The roof of a sealed rover body. It carries a bought screw-out hatch, and the payload may stand on that hatch.

Requirements, from the middle of the roof, x across and y along:
- Frame: 241 mm wide with 4 mm bevels along its sides; the flat land ends at y ±132.
- Sixteen M3 x 5 screws into blind threads 4.3 mm deep: at x ±112.5 with y 0, ±62.5 and ±125, and at y ±125 with x 0 and ±62.5.
- A 2 mm sealing cord, 217 x 242 mm on its centre line, lies in the frame and must be pressed flush.
- Hatch: barrel 155 mm outside, six M4 screws on a 182 mm circle, the first on the x axis.
- Load: 50 N on the hatch, in the worst case through two neighbouring screws' bosses.
- Dust and splashes; 500 a year.

With the frame giving a flat land all round, the roof can be a plain sheet: 1.5 mm phenolic laminate, routed in one go with all its holes.

- **Outline:** 233 x 259 mm, corners 2 mm. The width ends where the frame's bevels begin, and the screws keep 4 mm to the sides and 4.5 mm to the ends.
- **Hatch opening:** 156 mm, half a millimetre clear of the barrel all round, so the six 4.5 mm holes place the hatch.
- **Strength:** two bosses sharing 50 N put 25 N each on the plate. Taken as a load at the edge of a clamped plate, that is 6 x 0.51 x 25 / 1.5² = 34 MPa, about a third of what the laminate bears.
- **Screws:** 3.5 mm of each M3 x 5 enters the frame, short of the thread's end, so the heads clamp the plate.
- **Cord:** it has to be sponge, as this sheet can't press solid rubber flush between the screws. Squeezing solid 50 Shore rubber from 2 mm into its 1.5 mm groove takes about 0.8 N/mm. Under that, a 20 mm strip of the sheet, held at screws 62.5 mm apart, would bow 0.8 x 62.5⁴ / (384 x 7000 x 5.6) = 0.8 mm, more than the whole 0.5 mm squeeze, so the plate would stand off the frame there. The frame's designer is therefore asked for a cord of soft closed-cell EPDM sponge, still 2 mm thick and in the same groove: that takes under 0.1 N/mm, and the bow falls to 0.1 mm at most, which leaves the cord squeezed by 0.4 mm and flush to within 0.1 mm.

The part in OpenSCAD (millimetres):

```openscad
// Top plate.

$fn = 96;

BOTH = [1, -1];
SHEET = 1.5;  // needs a sponge cord under it: solid rubber would bow it off the frame
M3_CLEAR = 3.4;
// width, length, corner radius
DECK_W = 233;
DECK_L = 259;
DECK_R = 2;
DECK_SCREW_X = 112.5;
DECK_SCREW_Y = 125;
DECK_PITCH = 62.5;
HATCH_PCD = 182;
HATCH_SCREWS = 6;
M4_CLEAR = 4.5;
HATCH_CUT_D = 156;
SIDE_ROW = [for (k = [-2:2]) k * DECK_PITCH];
END_ROW = [for (k = [-1:1]) k * DECK_PITCH];
DECK_SCREWS = concat(
    [for (s = BOTH, y = SIDE_ROW) [s * DECK_SCREW_X, y]],
    [for (s = BOTH, x = END_ROW) [x, s * DECK_SCREW_Y]]
);

module rounded_rectangle(w, l, r) {
    offset(r = r)
        square([w - 2 * r, l - 2 * r], center = true);
}

module flat_plate(w, l, r, screws) {
    difference() {
        rounded_rectangle(w, l, r);
        for (p = screws)
            translate(p)
                circle(d = M3_CLEAR);
    }
}

linear_extrude(height = SHEET)
    difference() {
        flat_plate(DECK_W, DECK_L, DECK_R, DECK_SCREWS);
        circle(d = HATCH_CUT_D, $fn = 360);
        for (i = [0:HATCH_SCREWS - 1])
            rotate(i * 360 / HATCH_SCREWS)
                translate([HATCH_PCD / 2, 0])
                    circle(d = M4_CLEAR);
    }
```
